A robot's ears are lit rings of translucent plastic, each closed by a white cap. The cap also holds the lamp board inside the ring.

- Ring: 56 mm bore; its flat outer face runs from the bore to 64 mm across. The cap is bonded to it and must centre itself.
- Lamp board: 38 mm across, 1.6 mm thick, with a 3.2 mm hole in its middle. Its lamps face the cap. It sits 14 mm behind the ring's outer face, on one M3 x 8 screw from behind.
- The lamps form a circle of 29 mm diameter, and nothing may stand in front of them close by.
- Seen from arm's length: smooth, white, no paint to chip.
- 300 a year.

Every surface is round about one axis, so I turn it from white ABS bar. At 300 a year a mould isn't worth its price, and a print would show its layers. The bar's own colour saves painting.

The cap is 62 mm across, so it covers 3 mm of the ring's face all round and leaves 1 mm of it showing. It rises 13 mm in all, in one smooth arc from a 1 mm straight edge. A spigot of 55.8 mm, 4 mm long, centres it in the bore while the glue sets.

A 7 mm stem reaches 14 mm back and carries the board, with 10 mm between board and cap for the light to spread. It is thin enough to stay inside the circle of lamps. Its end has an M3 thread 7.5 mm deep, of which the screw uses 6.4.

CAD program (FreeCAD, mm):

```python
"""Ear dome."""

import math

import FreeCAD as App
import Part
from FreeCAD import Vector

EAR_BORE = 56
EAR_DOME = (62, 13)
STEM_D = 7


def turned(*profile):
    """A solid of revolution about z through (radius, z) corners."""
    points = [Vector(x, 0, z) for x, z in profile]
    face = Part.Face(Part.makePolygon(points + points[:1]))
    return face.revolve(Vector(0, 0, 0), Vector(0, 0, 1), 360)


TAPPED_DEPTH = {3: 7.5, 4: 12, 5: 14, 6: 16, 8: 20}


def blind_thread(placement, size, depth):
    """A tapped hole with the drill's run-out and point below it."""
    pitch = {3: .5, 4: .7, 5: .8, 6: 1, 8: 1.25}[size]
    core, floor = round(size - pitch + .01, 1) / 2, depth + 3 * pitch
    hole = turned((0, 0), (0, -floor - .6 * core), (core, -floor), (core, -depth), (size / 2, -depth), (size / 2, 0))
    return hole.transformed(placement.toMatrix())


EAR_SPIGOT, EAR_STEM = 4, 14

r, rise = EAR_DOME[0] / 2, EAR_DOME[1]

# The crown is a spherical cap, level at the top and ending 1 mm above the rim's underside
cap = rise - 1
sphere_r = (r ** 2 + cap ** 2) / (2 * cap)
half = math.asin(r / sphere_r) / 2
middle = Vector(sphere_r * math.sin(half), 0, rise - sphere_r + sphere_r * math.cos(half))

outline = Part.makePolygon([Vector(x, 0, z) for x, z in (
    (0, rise), (0, -EAR_STEM), (STEM_D / 2, -EAR_STEM), (STEM_D / 2, -EAR_SPIGOT),
    (EAR_BORE / 2 - .1, -EAR_SPIGOT), (EAR_BORE / 2 - .1, 0), (r, 0), (r, 1))])
crown = Part.Arc(Vector(r, 0, 1), middle, Vector(0, 0, rise)).toShape()
profile = Part.Face(Part.Wire(outline.Edges + [crown]))
dome = profile.revolve(Vector(0, 0, 0), Vector(0, 0, 1), 360)

stem_end = App.Placement(Vector(0, 0, -EAR_STEM), App.Rotation(Vector(1, 0, 0), 180))
dome = dome.cut(blind_thread(stem_end, 3, TAPPED_DEPTH[3]))

result = dome
Part.show(result)
```
